Background: a sharp reference pointer on a robot's wire cutter has to be covered between checks. This part covers it, and hangs on a bead chain so that it can't be lost.

Heights are from the pointer's shoulder:
- a chain eye, 0.8 mm thick, lies on the shoulder;
- an M8 thread runs from 2 to 8 mm;
- a cone ends in the tip at 14.6 mm, which must never be touched.

The chain's other eye is 0.8 mm thick with a 4.2 mm hole. It belongs at the cap's closed end, must swivel there so that the chain doesn't wind up, and must not come off.

It is worked by hand, often in greasy gloves, among weld spatter.

Gloved fingers and a tip that must not be touched set the form: a knurled cylinder, 12.4 mm in diameter and 16.5 mm long, turned from stainless 304.

The hole is threaded M8 for 8 mm and drilled to 13.3 mm plus the drill's point. Even with the rim right down on the eye, the tip would reach only 13.8 mm into the cap and clear the bottom by about 1.5 mm.

A diamond knurl, 0.2 mm deep, covers the grip between the two ends.

The chain is held by a pin turned on the closed end, 4 mm in diameter. The eye goes over it and the pin is peened to a 6.6 mm head. That leaves 1.2 mm under the head for an eye 0.8 mm thick, so the eye turns freely but cannot pass. There is no loose ring or screw to work open, and 304 is ductile enough to be peened.

CAD program (CadQuery, mm):

```python
"""Pointer cap. Its pin is peened over the chain's eye; before that the pin holds the head's metal as length.

z = 0 is the cap's open rim, not the pointer's shoulder; the closed end is up.
"""

import math
import cadquery as cq

M8 = (8, 1.25, 6.8)
DRILL_POINT = 118
CAP_D, CAP_L, CAP_KNURL, CAP_HOLE, CAP_PIN_D, CAP_PIN_L = 12.4, 16.5, (1.5, 12.5), (8, 13.3), 4, 1.2
CAP_HEAD_D = 6.6
CAP_HEAD_T = 0.6
CAP_DIMPLE = 0.5
KNURL_TEETH, KNURL_ROWS, KNURL_DEPTH = 18, 9, 0.2


def revolved(points):
    """A closed (radius, z) outline, revolved about Z."""
    return cq.Workplane("XZ").polyline(points).close().revolve(360, (0, 0, 0), (0, 1, 0))


def point_depth(d):
    return d / 2 / math.tan(math.radians(DRILL_POINT / 2))


def tapped_hole(thread, depths, flat=False):
    """A blind tapped hole from z = 0 down, with its lead-in."""
    (d, _, drill), (tapped, drilled) = thread, depths
    return revolved([(0, 0), (d / 2 + 0.2, 0), (d / 2, -0.2), (d / 2, -tapped), (drill / 2, -tapped), (drill / 2, -drilled),
                     (0, -drilled - (0 if flat else point_depth(drill)))])


CAP_OUTSIDE = [(CAP_D / 2 - 0.4, 0), (CAP_D / 2, 0.4), (CAP_D / 2, CAP_L - 1), (CAP_D / 2 - 1, CAP_L), (CAP_PIN_D / 2, CAP_L)]


def make_knurl_dent(rise):
    """One diamond of the cap's knurl, on the +X side; the rows are rise apart."""
    r = CAP_D / 2

    def diamond(size):
        across, along = size * math.pi * r / KNURL_TEETH, size * rise
        return [(across, 0), (0, along), (-across, 0), (0, -along)]

    return (
        cq.Workplane("YZ", origin=(r - KNURL_DEPTH, 0, 0))
        .polyline(diamond(0.1)).close()
        .workplane(offset=KNURL_DEPTH + 0.01)
        .polyline(diamond(0.9)).close()
        .loft(ruled=True)
    )


headed = True

top = CAP_L + CAP_PIN_L
crown = top + CAP_HEAD_T
pin = [(CAP_PIN_D / 2, top), (CAP_HEAD_D / 2, top), (CAP_HEAD_D / 2, crown), (CAP_DIMPLE, crown), (0, crown - CAP_DIMPLE)]
if not headed:
    top += round(CAP_HEAD_T * (CAP_HEAD_D / CAP_PIN_D) ** 2, 1)
    pin = [(CAP_PIN_D / 2, top), (0, top)]
rise = (CAP_KNURL[1] - CAP_KNURL[0]) / (KNURL_ROWS + 1)
dent = make_knurl_dent(rise).val()
knurl = cq.Compound.makeCompound([
    dent.moved(cq.Location(cq.Vector(0, 0, CAP_KNURL[0] + (k + 1) * rise), cq.Vector(0, 0, 1), (k + 2 * i) * 180 / KNURL_TEETH))
    for k in range(KNURL_ROWS)
    for i in range(KNURL_TEETH)
])

result = (
    revolved([(0, 0), *CAP_OUTSIDE, *pin])
    .cut(tapped_hole(M8, CAP_HOLE).rotate((0, 0, 0), (1, 0, 0), 180))
    .cut(cq.Workplane(obj=knurl))
)
```
